We need the upper shell of a micro servo. It covers the gears, guides the output shaft, stops it 90° each side of neutral and carries the mounting: a 23.5 x 12.5 mm cut-out with 2 mm screws 28 mm apart.

Origin: housing centre at the seam. The case below is 12 x 23 mm, with an 11.1 x 22.1 mm lip 0.5 mm high; the lip is left out at the four corners, beyond x ±3.5 and y ±9, to make room for screw posts. Four 1 mm tapping screws rise to z 3.4 at x ±4.8, y ±10.3. Output at y -5.5: 9.6 mm wheel to z 7.85, then a 5.3 mm shoulder and a 40° lug of radius 4.75 to z 8.85, then a 4.75 mm journal. The lug points to -y at neutral; stall is 0.21 N m. Gear pin at y 0.5: 1 mm, top z 9.2, with 3.8 mm teeth round it to z 8.1. Below z 3.75, wheels on both axes reach 10 mm across. An arm turns above z 10.2. Yearly need: 200,000.

The shell is moulded in PA6-GF30, with 0.82 mm side walls because 10 mm wheels must turn inside a 12 mm width. The flat top lies at 5.9 mm; only two round bosses, 11.8 and 6 mm across, rise another 4 mm over the output wheel and the pin's gear.

The output runs in a plain 4.85 mm bore through the 0.85 mm roof. Two stops under that roof meet the lug on 0.75 x 1.9 mm: 0.21 N m at 3.8 mm radius is 55 N, or 39 MPa. A 1.01 mm socket centres the cover on the gear pin.

The 1.5 mm mounting tabs belong to this piece, so side load on the bearing reaches the mounting screws without crossing the seam. Their 2.1 mm holes are closed, with 0.95 mm of plastic beyond them. The case screws cut into 0.8 mm pilots, 4.2 mm deep.

CAD program (CadQuery, mm):

```python
"""Top cover."""

import math
import cadquery as cq

CASE_W, CASE_L, CASE_R = 12, 23, 0.6  # at the upper seam
BOTTOM_H, MIDDLE_H, TOP_H, BOSS_H = 4.4, 10.2, 5.9, 4
EDGE_R = 0.3
TAB_EDGE_R = 0.2
SEAM_BREAK = 0.1
WALL = 0.85
HOOD_WALL = 0.82
ROOF = 0.85
INNER_R = 0.25
DECK_DROP = 0.2  # the deck lies below the upper seam
DRAFT = 0.6  # degrees
PLAY = 0.12  # of lips and trapped parts, whose sizes stray by 0.1
LIP_STEP, LIP_H, LIP_PLAY = 0.4, 0.5, PLAY / 2  # stepped lips at both seams
TAB_Z, TAB_T = 1.4, 1.5  # underside above the upper seam, thickness
TAB_SPAN, TAB_ROOT_W, TAB_TIP_W, TAB_R = 32, 11, 10.6, 0.8
TAB_HOLE_D, TAB_HOLE_PITCH = 2.1, 28  # micro servo bay: cut-out 23.5 x 12.5, two 2 mm screws
BOSS_R, PIN_BOSS_R = 5.9, 3
SCREW_X, SCREW_Y = 4.8, 10.3
POST_R = 1.2
SCREW_PILOT_D = 0.8
SCREW_PILOT_L = 4.2
CHAMFER, SMALL_CHAMFER = 0.15, 0.08  # lead-ins
STAGE_4 = (0.375, 8, 24)
FACE_1, FACE_2, FACE_3, FACE_4 = 0.8, 0.95, 1.55, 3.85  # wheel widths
END_FLOAT, WHEEL_GAP, STOP_GAP, PAD_H = 0.2, 0.25, 0.25, 0.15  # each gear meets its thrust face before its wheel meets anything
PINION_OVER = 0.25  # the last pinion stands above its wheel
JOURNAL_PLAY = 0.1
SOCKET_PLAY = 0.01
JOURNAL_D, SHOULDER_D = 4.75, 5.3
LUG_ANGLE = 40
STOP_ANGLE = 25
TRAVEL = 90  # degrees from neutral to each stop
PIN_D = 1
PIN_SEAT_D = 2.4
PIN_TOP_L = 1.1
CASE_SCREW = (1, 18, 2.2, 0.9)
SLOPE = math.tan(math.radians(DRAFT))
CENTRES = STAGE_4[0] * (STAGE_4[1] + STAGE_4[2]) / 2
OUTPUT_Y = (CASE_W - CASE_L) / 2
PIN_Y = OUTPUT_Y + CENTRES
SCREW_PLACES = [(sx * SCREW_X, sy * SCREW_Y) for sx in (1, -1) for sy in (-1, 1)]
CASE_Z = CASE_SCREW[3]  # the servo stands on its screw heads
LOWER_SEAM_Z = CASE_Z + BOTTOM_H
UPPER_SEAM_Z = LOWER_SEAM_Z + MIDDLE_H
DECK_Z = UPPER_SEAM_Z - DECK_DROP
GEAR_1_Z = DECK_Z + PAD_H
GEAR_2_Z = GEAR_1_Z + FACE_1 + WHEEL_GAP
GEAR_3_Z = GEAR_2_Z + FACE_2 + WHEEL_GAP
OUTPUT_Z = GEAR_3_Z + FACE_3 + WHEEL_GAP
STOP_Z = OUTPUT_Z + FACE_4 + STOP_GAP
SOCKET_Z = OUTPUT_Z + FACE_4 + PINION_OVER + END_FLOAT


def polar(radius, degrees):
    return radius * math.cos(math.radians(degrees)), radius * math.sin(math.radians(degrees))


def level(z, y=0):
    return cq.Workplane("XY", origin=(0, y, z))


def rims(part, z, radius):
    """The round edges of that radius at height z."""
    return part.edges("%CIRCLE").filter(lambda e: abs(e.Center().z - z) < 1e-4 and abs(e.radius() - radius) < 0.02)


def outer_edges(part, z):
    """The outline of the largest flat face at height z."""
    flats = part.faces("|Z").filter(lambda f: abs(f.Center().z - z) < 1e-4)
    largest = flats.sort(lambda f: f.Area())[-1].val()
    return part.newObject(largest.outerWire().Edges())


def room_plan(inset, post_r=POST_R):
    """The room between the walls and the four screw posts."""
    x, y = CASE_W / 2 - inset, CASE_L / 2 - inset
    post_x, post_y = SCREW_X - post_r, SCREW_Y - post_r
    corner = [(x, post_y), (post_x, post_y), (post_x, y)]
    half = corner + [(-a, b) for a, b in reversed(corner)]
    points = half + [(-a, -b) for a, b in half]
    posts = cq.selectors.BoxSelector((-SCREW_X, -SCREW_Y, -1), (SCREW_X, SCREW_Y, 1))
    return cq.Sketch().polygon(points + points[:1]).vertices(posts).fillet(post_r)


def sector(z, inner, outer, start, end, y=0):
    """A piece of a ring about (0, y), between two angles."""
    middle = (start + end) / 2
    return (
        level(z, y)
        .moveTo(*polar(outer, start))
        .threePointArc(polar(outer, middle), polar(outer, end))
        .lineTo(*polar(inner, end))
        .threePointArc(polar(inner, middle), polar(inner, start))
        .close()
    )


roof_z, stop_z, socket_z = TOP_H + BOSS_H - ROOF, STOP_Z - UPPER_SEAM_Z, SOCKET_Z - UPPER_SEAM_Z
ceiling_z = TOP_H - WALL

# skirt and hood
case_plan = cq.Sketch().rect(CASE_W, CASE_L).vertices().fillet(CASE_R)
hood = level(TAB_Z).placeSketch(case_plan).extrude(TOP_H - TAB_Z, taper=DRAFT)
cover = level(0).placeSketch(case_plan).extrude(TAB_Z).union(hood)
cover = outer_edges(cover, TOP_H).fillet(EDGE_R)
cover = outer_edges(cover, 0).chamfer(SEAM_BREAK)

# bosses over the output gear and the gear pin
for y, radius in ((OUTPUT_Y, BOSS_R), (PIN_Y, PIN_BOSS_R)):
    cover = cover.union(level(ceiling_z, y).circle(radius).extrude(WALL + BOSS_H, taper=DRAFT))
cover = outer_edges(cover, TOP_H + BOSS_H).fillet(EDGE_R)

# mounting tabs
side = [(TAB_TIP_W / 2, -TAB_SPAN / 2), (TAB_ROOT_W / 2, -SCREW_Y), (TAB_ROOT_W / 2, SCREW_Y), (TAB_TIP_W / 2, TAB_SPAN / 2)]
outline = side + [(-x, -y) for x, y in side]
tabs = cq.Sketch().polygon(outline + outline[:1]).vertices("<Y or >Y").fillet(TAB_R)
cover = cover.union(level(TAB_Z).placeSketch(tabs).extrude(TAB_T, taper=DRAFT))
cover = (
    cover.edges()
    .filter(lambda e: abs(e.Center().z - TAB_Z - TAB_T) < 1e-4 and abs(e.Center().y) > CASE_L / 2 + CASE_R)
    .fillet(TAB_EDGE_R)
)
tab_holes = [(0, -TAB_HOLE_PITCH / 2), (0, TAB_HOLE_PITCH / 2)]
cover = cover.cut(level(0).pushPoints(tab_holes).circle(TAB_HOLE_D / 2).extrude(TOP_H))

# gear room and the rebate for the lip
lean = ceiling_z * SLOPE
mouth = room_plan(HOOD_WALL)
ceiling = room_plan(HOOD_WALL + lean, POST_R + lean).moved(cq.Location(cq.Vector(0, 0, ceiling_z)))
cover = cover.cut(level(0).placeSketch(mouth, ceiling).loft(ruled=True))
cover = outer_edges(cover, ceiling_z).fillet(INNER_R)
cover = cover.cut(level(0).placeSketch(room_plan(LIP_STEP, POST_R - LIP_PLAY)).extrude(LIP_H + PLAY))
for y, radius in ((OUTPUT_Y, BOSS_R), (PIN_Y, PIN_BOSS_R)):
    cover = cover.cut(
        level(ceiling_z - INNER_R, y).circle(radius - HOOD_WALL).extrude(roof_z - ceiling_z + INNER_R, taper=DRAFT)
    )
cover = outer_edges(cover, roof_z).fillet(INNER_R)

# two end stops and the socket of the gear pin
meets = TRAVEL + LUG_ANGLE / 2
for start in (-90 + meets, -90 - meets - STOP_ANGLE):
    stop = sector(stop_z, SHOULDER_D / 2 + END_FLOAT, BOSS_R - WALL / 2, start, start + STOP_ANGLE, OUTPUT_Y)
    cover = cover.union(stop.extrude(roof_z - stop_z))
cover = cover.union(level(socket_z, PIN_Y).circle(PIN_SEAT_D / 2).extrude(roof_z - socket_z))
cover = cover.cut(level(socket_z, PIN_Y).circle((PIN_D + SOCKET_PLAY) / 2).extrude(PIN_TOP_L))
cover = rims(cover, socket_z, (PIN_D + SOCKET_PLAY) / 2).chamfer(SMALL_CHAMFER)

# output bearing and screw pilots
cover = cover.cut(level(roof_z, OUTPUT_Y).circle((JOURNAL_D + JOURNAL_PLAY) / 2).extrude(ROOF))
cover = rims(cover, roof_z, (JOURNAL_D + JOURNAL_PLAY) / 2).chamfer(SMALL_CHAMFER)
cover = cover.cut(level(0).pushPoints(SCREW_PLACES).circle(SCREW_PILOT_D / 2).extrude(SCREW_PILOT_L))
cover = rims(cover, 0, SCREW_PILOT_D / 2).chamfer(CHAMFER)

result = cover
```
